- Carries the urethane ring of a robot's end stop. One pin design serves shoulder and elbow, so 1200 a year.
- Each hangs from an aluminium casting, in a 25 mm bore with an M8 thread at its end. From the casting's face the bore is 40 mm deep at the shoulder and 30 at the elbow.
- Rings: 24 x 32 x 12 mm at the shoulder, 24 x 56 x 22 at the elbow. They lie against the casting's face and must not drop off.
- At the shoulder another casting passes 17 mm under that face.
- Crash loads: about 32 kN at the shoulder, where a steel block may strike the pin just below the ring; about 18 kN at the elbow, within the ring's height.

Bore depth plus ring height is 52 mm at both joints, so one length serves both. The shank is 24.97 mm across and slides into its bore; the 24 mm rings are stretched on it.

A lip, 28 mm across and 2.5 high, keeps the ring on. At the shoulder the pin then stands out 14.5 mm and clears the casting below by 2.5. The lip is also what strikes steel.

That blow sets the material. 32 kN acts 13.25 mm from the casting's face, so 424 N m bends a 25 mm section with a 9 mm hole: 281 MPa. At the elbow 18 kN at 22 mm at most gives 263. Tempered 42CrMo4 carries this with a factor above two.

One M8 screw runs through the middle, its head in a 14 mm counterbore. The counterbore ends 2.5 mm short of the casting's face at the shoulder, so the most stressed section keeps the small hole. Everything is round, so it is turned, then blackened.

The part in build123d (millimetres):

```python
"""Stop pin, as it hangs: z = 0 is the lip's upper side, where the ring rests; the casting's face is at z = 12 at the shoulder and 22 at the elbow."""

from functools import cache
from math import hypot
from build123d import *

UP = (0, 0, 1)
LOW = (Align.CENTER, Align.CENTER, Align.MIN)
CUT = Mode.SUBTRACT
CLEAR = {3: 3.4, 4: 4.5, 5: 5.5, 6: 6.6, 8: 9}
FIT = 0.03
LEAD_IN = 0.5


def broken(*points):
    """A turned section from (r, z) corners; a third number is the corner's chamfer."""
    out = []
    for k, (r, z, *edge) in enumerate(points):
        for other in (points[k - 1], points[(k + 1) % len(points)]) if edge else ():
            share = edge[0] / hypot(other[0] - r, other[1] - z)
            out.append((r + (other[0] - r) * share, z + (other[1] - z) * share))
        out += [] if edge else [(r, z)]
    return out


STOP_PIN_D = 25
STOP_PIN_L = 52
STOP_LIP = 28
STOP_LIP_T = 2.5
STOP_PIN_HEAD_ROOM = (14, 12)
STOP_PIN_SCREW_Z = STOP_PIN_HEAD_ROOM[1] - STOP_LIP_T
STOP_PIN_SECTION = broken(
    (CLEAR[8] / 2, -STOP_LIP_T), (STOP_LIP / 2, -STOP_LIP_T, LEAD_IN), (STOP_LIP / 2, 0), ((STOP_PIN_D - FIT) / 2, 0), ((STOP_PIN_D - FIT) / 2, STOP_PIN_L, 1), (CLEAR[8] / 2, STOP_PIN_L))


def outline(points, rounds=None):
    """A sketch through points; rounds gives the radius at some of them, by their number."""
    with BuildSketch() as sketch:
        with BuildLine():
            Polyline(*points, close=True)
        make_face()
        for k, radius in (rounds or {}).items():
            fillet(sketch.vertices().sort_by_distance((*points[k], 0))[0], radius)
    face = sketch.face()
    return Sketch([face if face.normal_at().Z > 0 else -face])


def turned(section, at=(0, 0), mode=Mode.ADD):
    revolve(Pos(*at) * (Plane.XZ * outline(section)), Axis((*at, 0), UP), mode=mode)


def disc(d, z0, z1, at=((0, 0),), mode=Mode.ADD):
    with Locations(*[(x, y, z0) for x, y in at]):
        Cylinder(d / 2, z1 - z0, align=LOW, mode=mode)


@cache
def make_stop_pin():
    with BuildPart() as pin:
        turned(STOP_PIN_SECTION)
        disc(STOP_PIN_HEAD_ROOM[0], -STOP_LIP_T, STOP_PIN_SCREW_Z, mode=CUT)
    return pin.part


result = make_stop_pin()
```
